A robot's tilting wrist housing hangs between two fork cheeks. On one side it needs a hollow journal that also houses the bearing of a gear shaft passing through.

Datum: the housing's side face, distances outward. The housing's wall is 16 mm thick here; a 52 mm bore and ten M6 threads on 65 mm go right through it. An O-ring lies in the side face, in a groove from 73.5 to 77.5 mm across.

Around the journal sit a lip seal for 80 mm at 4 to 12 mm, and an 80 mm bore ball bearing at 12 to 22 mm, whose inner ring is 87 mm across. A 0.5 mm shim against that ring's outer side sets the preload.

Inside sits the gear shaft's bearing, 47 mm outside, from 1.4 to 22 mm. It pushes outward with 2 kN and sideways with about 13 kN at peak. A gear wheel turns over everything from 26 mm on. It has holes through which screws can be reached.

The journal goes in from outside the fork. 200 a year, in oil.

Two bearings share this piece, one outside and one inside, so their seats must run true to each other. I turn it from tempered 42CrMo4 bar, drill it and grind the seats.

It steps down toward the housing, since it enters from outside. First comes an 86 mm lip that presses on the shim and the inner ring, then the journal of 80.02 mm for seal and bearing. Last is a 51.95 mm pilot, 4 mm long, that centres it in the housing.

The inner seat is 46.99 mm, a light press fit. At its outer end the bore narrows to 41 mm. This lip is 2.5 mm thick and takes the outward push: 2,000 / (π × 47 × 2.5) = 5 MPa of shear.

Ten M6 screws hold it down. Their heads sit in counterbores 7.5 mm deep, 1.5 mm below the outer face, so the wheel turns clear of them. The counterbores leave 2 mm of wall to the journal and 3.5 mm to the inner seat.

The journal's leading edge has a polished 15° lead, 4 mm long, down to 77.9 mm. The free lip of an 80 mm seal is some 1 to 2 mm narrower than its shaft. A plain 0.5 mm chamfer starts at 79 mm, 0.5 mm all round too wide for the narrowest lip, and can fold or cut it. The lead ends where the seal begins, and the face still covers the O-ring's groove. Handbooks go down to about 75.5 mm for an 80 mm shaft, but that would uncover the groove. At 77.9 mm the edge passes the narrowest lip, 78 mm, by only 0.05 mm all round, so it can still catch. The lip must be greased and the journal guided in square, and the first wrist must be tested for leaks before more are built.

CAD program (build123d, mm):

```python
"""Trunnion. +z points outward; the housing's side face, the brief's datum, lies at z = 62."""

import math
from collections import namedtuple
from build123d import *

Flat = namedtuple("Flat", "side level outline stock open", defaults=[5, False])  # open: nothing else stands as high
Pocket = namedtuple("Pocket", "side level outline depth lead cored", defaults=[0, 0])  # lead: chamfer of a seat; cored: diameter as cast
Groove = namedtuple("Groove", "side level outline width depth")  # for an O-ring; outline: its middle line
Sunk = namedtuple("Sunk", "side level spots d depth")  # counterbores and spot faces
Drilled = namedtuple("Drilled", "side level spots d depth")
Reamed = namedtuple("Reamed", "side level spots d depth")
Tapped = namedtuple("Tapped", "side level spots d depth pitch", defaults=[None])
EDGE = 0.5  # chamfer of turned edges and seats
Turned = namedtuple("Turned", "outside inside cuts gear key edge", defaults=[(), (), None, None, EDGE])
Bearing = namedtuple("Bearing", "kind bore outside width grams")


def polar(radius, angle, a=0, b=0):
    return a + radius * math.cos(math.radians(angle)), b + radius * math.sin(math.radians(angle))


def ring_of(count, d, a=0, b=0, start=None):
    return [polar(d / 2, (180 / count if start is None else start) + 360 * k / count, a, b) for k in range(count)]


def grown(outline, by):
    return [(a, b, radius + by) for a, b, radius in outline]


PRESS = 0.02
LIGHT_PRESS = 0.012
SMALL_SEAT = 55
PILOT_PLAY, BACKLASH, PAST_REAMER = 0.05, 0.1, 0.5
SHIM = 0.5
PITCH = {3: 0.5, 4: 0.7, 5: 0.8, 6: 1, 8: 1.25, 10: 1.5, 12: 1.75, 16: 2}
CLEAR = {3: 3.4, 4: 4.5, 5: 5.5, 6: 6.6, 8: 9, 10: 11, 12: 13.5, 16: 17.5}
GEAR_BEARING = Bearing("double row angular contact ball bearing 3204", 20, 47, 20.6, 160)
TILT_BEARING = Bearing("angular contact ball bearing 71816", 80, 100, 10, 150)


def bore_for(bearing, aluminium=False):
    """Aluminium grows away from the ring when it is warm, so its seats are tighter."""
    return bearing.outside - (PRESS if bearing.outside > SMALL_SEAT else LIGHT_PRESS) - aluminium * round(0.0003 * bearing.outside, 2)


def tight(d):
    """An m5 shaft for a bearing or a gear with that bore."""
    return d + (PRESS if d > SMALL_SEAT else LIGHT_PRESS)


TILT_HALF = 62
CHEEK_FLOOR = 84
TRUNNION_PILOT, TRUNNION_SPOTS, TRUNNION_SCREWS_AT = 52, ring_of(10, 65), 79
TRUNNION_STEPS = [(TRUNNION_PILOT - PILOT_PLAY, TILT_HALF - 4, TILT_HALF), (tight(TILT_BEARING.bore), TILT_HALF, CHEEK_FLOOR)]


def trunnion_holes(top):
    return [Sunk("+Z", top, TRUNNION_SPOTS, 11, top - TRUNNION_SCREWS_AT), Drilled("+Z", TRUNNION_SCREWS_AT, TRUNNION_SPOTS, CLEAR[6], TRUNNION_SCREWS_AT - TILT_HALF + 1)]


TRUNNION = Turned([TRUNNION_STEPS[0], (tight(TILT_BEARING.bore), TILT_HALF, CHEEK_FLOOR + SHIM), (86, CHEEK_FLOOR + SHIM, 86.5)],
                  [(bore_for(GEAR_BEARING), TILT_HALF - 4, CHEEK_FLOOR), (41, CHEEK_FLOOR, 86.5)], trunnion_holes(86.5))  # the lip in the bore takes the gear shaft's outward push
# The journal's polished lead into the lip seal; the face inside it still covers the housing's O-ring groove, 77.5 across
LEAD_L, LEAD_SLOPE, JOURNAL_R = 4, math.tan(math.radians(15)), tight(TILT_BEARING.bore) / 2
SEAL_LEAD = [(JOURNAL_R - (LEAD_L + 1) * LEAD_SLOPE, TILT_HALF - 1), (JOURNAL_R + LEAD_SLOPE, TILT_HALF - 1),
             (JOURNAL_R + LEAD_SLOPE, TILT_HALF + LEAD_L + 1)]  # what is turned off: radius, z; it runs 1 past both ends
WAYS = {"+X": (1, 0, 0), "-X": (-1, 0, 0), "+Y": (0, 1, 0), "-Y": (0, -1, 0), "+Z": (0, 0, 1), "-Z": (0, 0, -1)}
LOW = (Align.CENTER, Align.CENTER, Align.MIN)


def point(side, level, a=0, b=0):
    return Vector({"X": (level, a, b), "Y": (a, level, b), "Z": (a, b, level)}[side[1]])


def plane(side, level=0, a=0, b=0):
    """The plane across an axis at that level, facing that side."""
    return Plane(point(side, level, a, b), x_dir=(0, 1, 0) if side[1] == "X" else (1, 0, 0), z_dir=WAYS[side])


def on(side, level=0, a=0, b=0):
    return plane(side, level, a, b).location


def rim(outline):
    """The arcs (circle, start, sweep) on which a band round the outline's circles lies, counter-clockwise."""
    outermost = [max(outline, key=lambda c: polar(c[0], angle)[0] + polar(c[1], angle)[1] + c[2]) for angle in (k + 0.5 for k in range(360))]
    circles = [c for c, before in zip(outermost, outermost[-1:] + outermost) if c != before]
    leave = [math.degrees(math.atan2(q[1] - p[1], q[0] - p[0]) - math.acos((p[2] - q[2]) / math.dist(p[:2], q[:2]))) for p, q in zip(circles, circles[1:] + circles[:1])]
    return [(circle, leave[k - 1], (leave[k] - leave[k - 1]) % 360) for k, circle in enumerate(circles)]


def hull(outline, side="+Z", level=0):
    """The face that a band round the outline's circles encloses."""
    if len(outline) == 1:
        return Face(Wire.make_circle(outline[0][2], plane(side, level, *outline[0][:2])))
    arcs, edges, spot = rim(outline), [], lambda circle, angle: point(side, level, *polar(circle[2], angle, *circle[:2]))
    for (circle, start, sweep), (following, *_) in zip(arcs, arcs[1:] + arcs[:1]):
        edges += [Edge.make_three_point_arc(*(spot(circle, start + k * sweep / 2) for k in range(3))), Edge.make_line(spot(circle, start + sweep), spot(following, start + sweep))]
    return facing(Face(Wire(edges)), side)


def facing(face, side):
    return face if face.normal_at().dot(Vector(WAYS[side])) > 0 else -face


def prism(side, level, outline, height, draft=0, mode=Mode.ADD):
    """Extrudes an outline from a level toward a side."""
    extrude(hull(outline, side, level), amount=height, taper=draft, mode=mode)


def block(x0, x1, y0, y1, z0, z1, mode=Mode.ADD):
    with Locations((x0, y0, z0)):
        Box(x1 - x0, y1 - y0, z1 - z0, align=Align.MIN, mode=mode)


def thread_pitch(cut):
    return cut.pitch or PITCH[cut.d]


def machine(cuts):
    """Takes the machined features off the piece that is being built."""
    for cut in cuts:
        if isinstance(cut, Flat):
            prism(cut.side, cut.level, cut.outline, cut.stock, mode=Mode.SUBTRACT)
        elif isinstance(cut, Pocket):
            extrude(hull(cut.outline, cut.side, cut.level), amount=-cut.depth, mode=Mode.SUBTRACT)
            if cut.lead:
                (a, b, radius), = cut.outline
                with Locations(on(cut.side, cut.level, a, b) * Pos(0, 0, -cut.lead)):
                    Cone(radius, radius + cut.lead, cut.lead, align=LOW, mode=Mode.SUBTRACT)
        elif isinstance(cut, Groove):
            outer, inner = (hull(grown(cut.outline, way * cut.width / 2), cut.side, cut.level) for way in (1, -1))
            extrude(facing(Face(outer.outer_wire(), [inner.outer_wire()]), cut.side), amount=-cut.depth, mode=Mode.SUBTRACT)
        else:
            with Locations(*(on(cut.side, cut.level, *spot) * Rot(180, 0, 0) for spot in cut.spots)):
                Cylinder(cut.d / 2, cut.depth, align=LOW, mode=Mode.SUBTRACT)
                if isinstance(cut, Tapped):
                    Cylinder((cut.d - thread_pitch(cut)) / 2, cut.depth + 2 * thread_pitch(cut), align=LOW, mode=Mode.SUBTRACT)
                elif isinstance(cut, Reamed):
                    Cylinder(round(cut.d - 0.2, 1) / 2, cut.depth + PAST_REAMER, align=LOW, mode=Mode.SUBTRACT)


def contour(steps, inside=False, gear=None, edge=EDGE):
    """The (radius, z) corners of a row of steps, with their outer edges chamfered."""
    way, corners = -1 if inside else 1, []
    for k, (d, z0, z1) in enumerate(steps):
        for z, other, into in ((z0, k - 1, 1), (z1, k + 1, -1)):
            proud = not 0 <= other < len(steps) or way * (d - steps[other][0]) > 2 * edge
            pair = [(d / 2 - way * edge, z), (d / 2, z + into * edge)] if proud and not (gear and (z0, z1) == gear[2:]) else [(d / 2, z)]
            corners += pair[::into]
    return corners


def spin(corners, mode=Mode.ADD):
    """Revolves (radius, z) corners about z."""
    revolve(Face(Wire.make_polygon([(r, 0, z) for r, z in corners])), Axis.Z, mode=mode)


def to_axis(corners):
    return [(0, corners[0][1]), *corners, (0, corners[-1][1])]


def flank(module, teeth, radius, backlash=BACKLASH):
    """Half of an involute tooth's angle at a radius, in degrees; 20 degree teeth, radial under the base circle."""
    pitch, involute = module * teeth / 2, lambda angle: math.tan(angle) - angle
    base = pitch * math.cos(math.radians(20))
    return math.degrees((math.pi * module / 2 - backlash) / (2 * pitch) + involute(math.radians(20)) - involute(math.acos(min(base / radius, 1))))


def gear_face(gear):
    """A spur gear's outline at its lower face, with a tooth on +x."""
    pitch, edges = gear.module * gear.teeth / 2, []
    root, tip = pitch - 1.25 * gear.module, pitch + gear.module
    low = max(root, pitch * math.cos(math.radians(20)))
    spot = lambda radius, k, way: Vector(*polar(radius, 360 * k / gear.teeth + way * flank(gear.module, gear.teeth, radius)), gear.z0)
    for k in range(gear.teeth):
        for way in (-1, 1):
            edges.append(Edge.make_three_point_arc(*(spot(radius, k, way) for radius in (low, (low + tip) / 2, tip))))
            if low > root:
                edges.append(Edge.make_line(spot(root, k, way), spot(low, k, way)))
        edges += [Edge.make_line(spot(tip, k, -1), spot(tip, k, 1)), Edge.make_line(spot(root, k, 1), spot(root, k + 1, -1))]
    return facing(Face(Wire(edges)), "+Z")


def hub_keyway(key, bore, z0, z1):
    block(0, bore / 2 + key.in_hub, -key.width / 2, key.width / 2, z0 - 1, z1 + 1, Mode.SUBTRACT)


def turn(piece):
    """Builds a round piece: blank, teeth, bore, keyway, holes."""
    gear, outside = piece.gear, contour(piece.outside, False, piece.gear, piece.edge)
    if gear:
        tip, root = gear.module * (gear.teeth / 2 + 1), gear.module * (gear.teeth / 2 - 1.3)
        outside = [(root if abs(r - tip) < 1e-6 else r, z) for r, z in outside]
    spin(to_axis(outside))
    if gear:
        extrude(gear_face(gear), amount=gear.z1 - gear.z0)
    if piece.inside:
        spin(to_axis(contour(piece.inside, True, edge=piece.edge)), Mode.SUBTRACT)
    if piece.key:
        hub_keyway(piece.key, round(piece.inside[0][0]), *piece.inside[0][1:])
    machine(piece.cuts)


piece = TRUNNION

with BuildPart() as part:
    turn(piece)
    spin(SEAL_LEAD, Mode.SUBTRACT)

result = part.part
```
